Two of these grip chip carriers of up to 3 kg by a handling rib, with the hand pointing down. The rib is 50 mm across the grip and 13 mm high, and stands out 3 mm on each side.

Each finger is screwed to a gripper jaw. From the jaw's end face, the rib's middle lies 48 mm out. When open, the jaw spans 13 to 33 mm from the grip's centre line, with two M4 threads at 23 mm, 12 mm apart across the hand. It closes by up to 12 mm with 140 N. A rubber pad, 20 x 12 x 2 mm, goes between finger and rib. The carrier must not swing in the grip. 400 fingers a year.

Friction on a pad alone would let a carrier swing, so the tip has a groove across it, 14 mm high and 4 deep, with the pad on its floor. The 13 mm rib enters by 2 mm and can turn by no more than about 3°. The 3 mm lip below it also carries the carrier if the grip slackens.

Seen from the side the finger is an L, so its outline is milled in one go from 6061, 22 mm wide. Only the groove, whose inner corners are sharp, takes a cut of its own, with an end mill from the grip's side. The foot is 8 mm thick with two 4.5 mm holes. The leg is 8 mm too, and the tip stands 5 mm further in, so that only the tip meets the carrier.

Open, the tips are 58 mm apart and pass the 50 mm rib with 4 mm at each side. They grip after 6 of the 12 mm.

At the leg's root 140 N x 40 mm bends 22 x 8 mm with 24 MPa, and a 4.5 mm radius eases that corner.

CAD program (build123d, mm):

```python
"""Finger, drawn tip up; in use z points down. z = 0 is the jaw's end face, y = 0 the grip's centre line when open."""

from build123d import *

JAW_Y = 23
JAW_W = 20
FINGER_L, FINGER_W, FINGER_T, FINGER_Y, FINGER_HOLES = 58, 22, 8, 42, 6
FINGER_TIP = (5, 20)
FINGER_GROOVE = (14, 4)                                   # keys the work's handling rib, so that it cannot turn in the grip
CLEAR = {2: 2.4, 3: 3.4, 4: 4.5, 5: 5.5, 6: 6.6, 8: 9, 10: 11}  # clearance holes, ISO 273 medium


def holes(points, d, z0, z1, frame=Location()):
    """Holes of diameter d from z0 to z1, in the piece being built."""
    with Locations(*[frame * Pos(x, y, (z0 + z1) / 2) for x, y in points]):
        Cylinder(d / 2, abs(z1 - z0), mode=Mode.SUBTRACT)


def block(x, y, z, r=0, mode=Mode.ADD):
    """A box between the given pairs of coordinates, its upright edges rounded by r, in the piece being built."""
    with BuildSketch(Plane.XY.offset(min(z))) as plan:
        with Locations((sum(x) / 2, sum(y) / 2)):
            RectangleRounded(abs(x[1] - x[0]), abs(y[1] - y[0]), r) if r else Rectangle(abs(x[1] - x[0]), abs(y[1] - y[0]))
    extrude(plan.sketch, amount=abs(z[1] - z[0]), mode=mode)


def both(size):
    return -size / 2, size / 2


GROOVE_Z, GROOVE_FLOOR = FINGER_L - FINGER_TIP[1] / 2, FINGER_Y - FINGER_T - FINGER_TIP[0] + FINGER_GROOVE[1]
groove = True

inner, root, (step, long) = FINGER_Y - FINGER_T, JAW_Y - JAW_W / 2, FINGER_TIP
with BuildPart() as finger:
    with BuildSketch(Plane.YZ) as side:
        Polygon((root, 0), (FINGER_Y, 0), (FINGER_Y, FINGER_L), (inner - step, FINGER_L), (inner - step, FINGER_L - long), (inner, FINGER_L - long - step),
                (inner, FINGER_T), (root, FINGER_T), align=None)
        fillet([v for v in side.vertices() if abs(v.X - inner) < 0.1], 4.5)
    extrude(amount=FINGER_W / 2, both=True)
    if groove:
        block(both(FINGER_W), (0, GROOVE_FLOOR), [GROOVE_Z + z for z in both(FINGER_GROOVE[0])], mode=Mode.SUBTRACT)
    holes([(FINGER_HOLES, JAW_Y), (-FINGER_HOLES, JAW_Y)], CLEAR[4], 0, FINGER_T)

result = finger.part
```
